We need the main housing of a 7:1 planetary gearbox, 1,500 a year. It joins the gearbox to the machine and is also the fixed ring gear. Distances run back from the output disc's face.

- Machine: 90 H7 bore, mounting face at 26, eight M6 on a 109 circle, screwed from behind.
- Shaft seal on the 78 disc, 87 outside, 6 wide: front at 4.5.
- Taper bearing cup, 80 outside, 14 wide: back at 31.5. It carries 4.0 kN.
- Three planets, 16 wide, centred at 42.5, sweeping 68.3 and entering from the front. Ring: 108 teeth, normal module 0.6, 20°, 15° right-hand.
- Rear bearing, 72 x 9: front at 52.
- Rear housing: seam at 59.5, bore 78, 5.5 deep; four M4 on an 85 circle from 30°, reaching 8 past the seam; one 4 mm dowel at 135°. Seal with a 75 x 1.5 O-ring.

Ring torque is 64 N m, three times that in a stop. We can't grind flanks or nitride.

One piece holds both bearing seats and the ring teeth, so no joint lies between them. It is 42CrMo4, tempered before cutting: the teeth are generated at their final hardness, because we could not correct quenching distortion. The blank is turned and the seats and pilot are ground.

The bore steps down from the front to the 65.9 tooth tips. The 73 shoulder behind the cup lets the planets through and gives the tooth cutter room to run out. The teeth are 17 wide, 0.5 more than the planets at each end.

The body is 94 across. That leaves 12.7 behind the tooth roots and 2.5 outside the M4 threads, and an M6 head on the flange clears it by 2.5. The flange is 122 x 7.

A 77.95 spigot, 5 long, centres the rear housing. Its groove floor is 75.7, which squeezes the 1.5 cord to 1.15.

The model, in build123d:

```python
"""Short housing. z = 0 is the output disc's face and z points out of it, so distances back from the disc are negative; the two heights below are from the motor's face."""

import math
from build123d import *

SHORT_HEIGHT = 129.5
SHORT_REAR_TOP = 70
BODY_D = 94
EDGE, LEAD_IN = 0.3, 0.5  # broken edges; chamfers of seats and spigots
SLIP, PRESS, LIGHT_PRESS = 0.05, 0.025, 0.01  # off the spigot; in the taper bearing cup's seat; in the rear bearing's seat
CLOSE_SLIP = 0.02  # off the pilot
MODULE, PRESSURE_ANGLE, HELIX = 0.6, 20, 15
ADDENDUM, DEDENDUM = MODULE, 1.25 * MODULE
THINNING = 0.015  # off each tooth, for backlash
RING_TEETH = 108
FACE = 16
OVERHANG = 0.5  # suns and rings are this much wider than their planets at each end
TRANSVERSE_MODULE = MODULE / math.cos(math.radians(HELIX))
RING_TIP_D = TRANSVERSE_MODULE * RING_TEETH - 2 * ADDENDUM
FRONT_BEARING = (55, 80, 17, 5.4, 33)  # taper roller 32911, 44 kN: bore, outside, width, roller, number of rollers
CUP_W = 14
CUP_SEAT_D = FRONT_BEARING[1] - PRESS
REAR_BEARING = (55, 72, 9, 4.5, 26)  # angular contact 71811, at 40 degrees for the taper's thrust: bore, outside, width, ball, number of balls
DISC_D = 78
NOSE_D, NOSE_Z = 89.6, -4.5
PILOT_D, PILOT_Z = 90 - CLOSE_SLIP, -17  # 90 h7, for the machine's bore
FLANGE_D, FLANGE_Z, FLANGE_T = 122, -26, 7
FLANGE_PCD, FLANGE_HOLES, FLANGE_HOLE_D = 109, 8, 6.6
OUTPUT_SEAL = (DISC_D, 87, 6)  # shaft, bore, and a width
SEAL_FLOOR_Z, SEAL_LEAD_L, DISC_ROOM_D = NOSE_Z - OUTPUT_SEAL[2], 1, 81
FRONT_Z, REAR_Z = -31.5, -52  # the faces of the main bearings that look at the planets
FRONT_SHOULDER_D = 73
REAR_SHOULDER_D = 69
MESH_Z = -42.5  # middle of the planets
REGISTER_D = 78
SPIGOT_L = 5
ORING_FLOOR_D = 75.7
ORING_GROOVE_W = 2
JOINT_PCD = 85
JOINT_ANGLE = 30
JOINT_THREAD = 4
JOINT_THREAD_DEPTH = 9.5
DOWEL_D = 4
DOWEL_DEPTH = 7
DOWEL_ANGLE = 135
COARSE = {3: 0.5, 4: 0.7, 5: 0.8, 6: 1}
REAM_STOCK, REAM_ROOM, DRILL_POINT = 0.2, 0.6, 0.3  # the point's height is this share of the diameter


def around(pcd, count, start=0):
    """Centres on a bolt circle."""
    angles = [math.radians(start + 360 * k / count) for k in range(count)]
    return [(pcd / 2 * math.cos(a), pcd / 2 * math.sin(a)) for a in angles]


JOINT_SCREWS = around(JOINT_PCD, 4, JOINT_ANGLE)
DOWEL_AT, ADAPTER_DOWEL_AT = around(JOINT_PCD, 2, DOWEL_ANGLE)


def chamfered(corners):
    """The (radius, z) points of each corner of a closed outline; a corner is (diameter, z) or (diameter, z, chamfer)."""
    points = [Vector(d / 2, z) for d, z, *_ in corners]
    result = []
    for k, (here, corner) in enumerate(zip(points, corners)):
        ends = [here + (points[n % len(points)] - here).normalized() * corner[2] for n in (k - 1, k + 1)] if corner[2:] else [here]
        result.append([(p.X, p.Y) for p in ends])
    return result


def half_section(outside, inside):
    """The face that a turned piece is revolved from; outside and inside both run from top to bottom."""
    with BuildSketch(Plane.XZ) as section:
        Polygon(*[p for corner in chamfered(outside + inside[::-1]) for p in corner], align=None)
    return section.sketch


def groove_section(groove, open_d):
    floor_d, z, width = groove
    return half_section([(open_d, z + width), (open_d, z)], [(floor_d, z + width), (floor_d, z)])


def seat_d(size):
    """A bearing's seat in a housing, inside the fit M6."""
    return size[1] - LIGHT_PRESS


def oring_groove(seam):
    return ORING_FLOOR_D, seam - (SPIGOT_L + ORING_GROOVE_W) / 2, ORING_GROOVE_W


def blind_hole(d, depth, drill_d, drill_depth, mouth_d):
    """A hole down from z = 0: countersunk mouth, finished part, and the drill's end."""
    wall = [(mouth_d, 0), (d, (d - mouth_d) / 2), (d, -depth), (drill_d, -depth), (drill_d, -drill_depth)]
    with BuildPart() as hole:
        revolve(half_section(wall, [(0, 0), (0, -drill_depth - DRILL_POINT * drill_d)]), Axis.Z)
    return hole.part


def tapped_hole(size, depth, mouth_d=None):
    return blind_hole(size, depth, size - COARSE[size], depth + 2 * COARSE[size], mouth_d or size + 2 * EDGE)


def reamed_hole(d, depth):
    return blind_hole(d, depth, d - REAM_STOCK, depth + REAM_ROOM, d + 2 * EDGE)


def underside(z):
    return Plane(origin=(0, 0, z), x_dir=(1, 0, 0), z_dir=(0, 0, -1))


def from_below(centres, z):
    return [underside(z).location * Pos(x, -y) for x, y in centres]


def lead(teeth):
    """The length in which a gear's helix goes once round."""
    return math.pi * TRANSVERSE_MODULE * teeth / math.tan(math.radians(HELIX))


def helical_teeth(teeth, width, z=0, hand=1, ring=False):
    """An involute outline, extruded along the helix. At the middle, +x has a gap of the gear; for a ring this is its hollow."""
    pitch_r = TRANSVERSE_MODULE * teeth / 2
    pressure = math.atan(math.tan(math.radians(PRESSURE_ANGLE)) * TRANSVERSE_MODULE / MODULE)
    base_r = pitch_r * math.cos(pressure)
    root_r, tip_r = pitch_r - DEDENDUM, pitch_r + DEDENDUM
    thickness = math.pi * TRANSVERSE_MODULE / 2 + (THINNING if ring else -THINNING)

    def flank(r, centre, side):
        roll = math.acos(min(1, base_r / r))
        angle = centre + side * (thickness / 2 / pitch_r + math.tan(pressure) - pressure - math.tan(roll) + roll)
        return r * math.cos(angle), r * math.sin(angle)

    start_r, step = max(root_r, base_r), 2 * math.pi / teeth
    radii = [start_r + (tip_r - start_r) * share for share in (0, 0.15, 0.4, 0.7, 1)]
    edges = []
    for k in range(teeth):
        centre = step * (k if ring else k + 0.5)
        rising, falling = [flank(r, centre, -1) for r in radii], [flank(r, centre, 1) for r in radii[::-1]]
        gap = [falling[-1], flank(root_r, centre, 1), flank(root_r, centre + step, -1), flank(start_r, centre + step, -1)]
        edges += [Edge.make_spline(rising), Edge.make_line(rising[-1], falling[0]), Edge.make_spline(falling)]
        edges += [Edge.make_line(a, b) for a, b in zip(gap, gap[1:]) if math.dist(a, b) > 1e-6]
    twist = hand * 360 * width / lead(teeth)
    outline = Pos(0, 0, z - width / 2) * Rot(0, 0, -twist / 2) * Face(Wire(edges))
    return Solid.extrude_linear_with_rotation(outline, (0, 0, z - width / 2), (0, 0, width), twist)


def ring_land(z, face, above_d, below_d):
    """The corners of a bore where its ring teeth stand."""
    top, bottom = z + face / 2 + OVERHANG, z - face / 2 - OVERHANG
    return [(above_d, top), (RING_TIP_D, top), (RING_TIP_D, bottom), (below_d, bottom)]


def spigot(seam, length):
    """The corners of a steel housing's lower end."""
    return [(BODY_D, seam, EDGE), (REGISTER_D - SLIP, seam), (REGISTER_D - SLIP, seam - length, LEAD_IN)]


SHORT_SEAM = SHORT_REAR_TOP - SHORT_HEIGHT


def housing_outline(seam, spigot_l):
    outside = [(NOSE_D, NOSE_Z, 0.2), (NOSE_D, PILOT_Z + EDGE), (PILOT_D, PILOT_Z), (PILOT_D, FLANGE_Z), (FLANGE_D, FLANGE_Z, EDGE),
               (FLANGE_D, FLANGE_Z - FLANGE_T, EDGE), (BODY_D, FLANGE_Z - FLANGE_T), *spigot(seam, spigot_l)]
    cup_mouth = FRONT_Z + CUP_W + LEAD_IN
    inside = [(OUTPUT_SEAL[1] + 2 * EDGE, NOSE_Z), (OUTPUT_SEAL[1], NOSE_Z - SEAL_LEAD_L), (OUTPUT_SEAL[1], SEAL_FLOOR_Z), (DISC_ROOM_D, SEAL_FLOOR_Z), (DISC_ROOM_D, cup_mouth + 1),
              (CUP_SEAT_D, cup_mouth), (CUP_SEAT_D, FRONT_Z), (FRONT_SHOULDER_D, FRONT_Z), *ring_land(MESH_Z, FACE, FRONT_SHOULDER_D, REAR_SHOULDER_D),
              (REAR_SHOULDER_D, REAR_Z), (seat_d(REAR_BEARING), REAR_Z), (seat_d(REAR_BEARING), seam - spigot_l, LEAD_IN)]
    return outside, inside


seam = SHORT_SEAM
spigot_l = SPIGOT_L

with BuildPart() as part:
    revolve(half_section(*housing_outline(seam, spigot_l)), Axis.Z)
    revolve(groove_section(oring_groove(seam), REGISTER_D), Axis.Z, mode=Mode.SUBTRACT)
    with Locations((0, 0, FLANGE_Z)):
        with PolarLocations(FLANGE_PCD / 2, FLANGE_HOLES):
            Hole(FLANGE_HOLE_D / 2)
    with Locations(*from_below(JOINT_SCREWS, seam)):
        add(tapped_hole(JOINT_THREAD, JOINT_THREAD_DEPTH), mode=Mode.SUBTRACT)
    with Locations(*from_below([DOWEL_AT], seam)):
        add(reamed_hole(DOWEL_D, DOWEL_DEPTH), mode=Mode.SUBTRACT)
    add(helical_teeth(RING_TEETH, FACE + 4 * OVERHANG, MESH_Z, ring=True), mode=Mode.SUBTRACT)

result = part.part
```
